Datum: the top face of a 20 mm aluminium base plate, on the axis of its 70 mm hole.

- Job: guides a 50 mm steel post that rises under a hand press and sinks again, 125 mm of travel.
- Two plain bushes, 55 mm outside, 50 mm inside and 40 mm long, are pressed into it.
- The base plate has four M5 threads on an 85 mm circle around the hole.
- With the post up, its top stands 176 mm above the datum and its lower end 39 mm below.
- Side load at the post's top: 220 N, a tenth of the hardest press.
- Room: up to 55 mm above the datum within 40 mm of the axis, because a cradle turns overhead; from there to 51 mm from the axis, up to 15 mm high. Below, a 150 mm hole, with four 16 mm pillars at the corners of an 84 mm square.
- Oil drips on it.
- One per bench, 12 a year.

The side load acts high above the plate, so I spread the bushes as far as the post and the room allow. The sleeve runs from 40 mm below the datum to 50 mm above. Its bushes sit flush with the ends, and their centres are 50 mm apart. The upper one then takes 220 x 196 / 50 = 862 N, or 0.43 MPa over 50 x 40 mm. The post's lower end, at 39 mm below, still fills all but the last 2 mm of the lower bush.

It is turned from 6061 bar in two chuckings. One 55 mm bore runs right through, which keeps both bushes in line. The lower spigot is 69.96 mm and centres in the plate. A flange of 100 x 6 mm bears on top, with four 5.5 mm holes drilled in a jig. The upper rim has a 4 mm chamfer.

The model, in build123d:

```python
"""Anvil sleeve."""

from build123d import *

BELOW = (Align.CENTER, Align.CENTER, Align.MAX)
CLEAR = {4: 4.5, 5: 5.5, 6: 6.6, 8: 9, 10: 11}
SLEEVE_D, SLEEVE_BORE, SLEEVE_UP, SLEEVE_DOWN, SLEEVE_FLANGE, SLEEVE_SCREW_R = 70, 55, 50, 40, (100, 6), 42.5


def bore(d, depth):
    Cylinder(d / 2, depth, align=BELOW, mode=Mode.SUBTRACT)


def turned(*points, mode=Mode.ADD):
    """Revolves the outline of (radius, z) points about Z."""
    with BuildSketch(Plane.XZ) as section:
        Polygon(*points, align=None)
    revolve(section.sketch, Axis.Z, mode=mode)


r, hole, (flange, t) = SLEEVE_D / 2, SLEEVE_BORE / 2, SLEEVE_FLANGE
with BuildPart() as sleeve:
    turned((hole, 0.5 - SLEEVE_DOWN), (hole + 0.5, -SLEEVE_DOWN), (r - 1, -SLEEVE_DOWN), (r - 0.02, 1 - SLEEVE_DOWN), (r - 0.02, 0), (flange / 2, 0), (flange / 2, t - 0.5), (flange / 2 - 0.5, t),
           (r, t), (r, SLEEVE_UP - 4), (r - 4, SLEEVE_UP), (hole + 0.5, SLEEVE_UP), (hole, SLEEVE_UP - 0.5))
    with Locations((0, 0, t)):
        with PolarLocations(SLEEVE_SCREW_R, 4):
            bore(CLEAR[5], t)

result = sleeve.part
```
